- Inside a robot's elbow, this part anchors five leads on the roll axis and carries a small circuit board.
- Datum: the roll axis, y across and z up, in mm.
- It stands on four spacers with M4 threads at y ±41, z ±12.
- The leads are gripped by a rubber grommet made for a Ø20 hole in a 4 mm wall, centred on the axis.
- The board stands on four M3 male spacers at y ±26, z ±18.
- Room: the casing's inside is 49 from the axis on one side and 51 on the other; a motor's flank 27.8 below it.
- The leads twist by ±190° over 600 mm of free length, so the loads are light but constant.
- Dry, enclosed space.
- 200 a year.

Everything here mounts in one plane, so a flat plate does the job and needs no bends. I laser cut it from 5052 aluminium. The grommet fixes the thickness at 4 mm, which also gives the M3 spacers eight turns of thread, tapped straight into the plate without nuts.

The outline is an octagon 94 × 48 mm. Its lower edge, 24 mm from the axis, clears the motor by 3.8 mm, and its ends clear the casing by at least 2. The corners are cut back and rounded to 4 mm.

The Ø20 hole sits exactly on the roll axis, so the leads twist there and aren't swung sideways. The four M4 holes are 4.5 mm clearance holes, which takes up small errors between the spacers.

CAD program (CadQuery, mm):

```python
"""Harness bracket. It stands on four spacers, holds the harness on the roll axis, and carries the circuit board.

Drawn flat: X is the brief's y, Y is its z, and the roll axis is Z.
"""

import cadquery as cq

CLEAR = {3: 3.4, 4: 4.5, 5: 5.5}
GROMMET_D = 20
GROMMET_WALL = 4
BRACKET_POSTS = (82, 24)
BRACKET_OUTLINE = ((47, 16.5), (30, 24))
BOARD_HOLES = (52, 36)


def all_round(points):
    """An outline that is symmetric both ways, from the corners of its first quarter."""
    half = [*points, *((-x, y) for x, y in points[::-1])]
    return half + [(-x, -y) for x, y in half]


bracket = (
    cq.Workplane("XY")
    .polyline(all_round(BRACKET_OUTLINE))
    .close()
    .extrude(GROMMET_WALL)
    .edges("|Z")
    .fillet(4)
    .faces(">Z")
    .workplane(origin=(0, 0, GROMMET_WALL))
    .hole(GROMMET_D)
    .rarray(*BRACKET_POSTS, 2, 2)
    .hole(CLEAR[4])
    .rarray(*BOARD_HOLES, 2, 2)
    .hole(2 * 1.5)
)

result = bracket
```
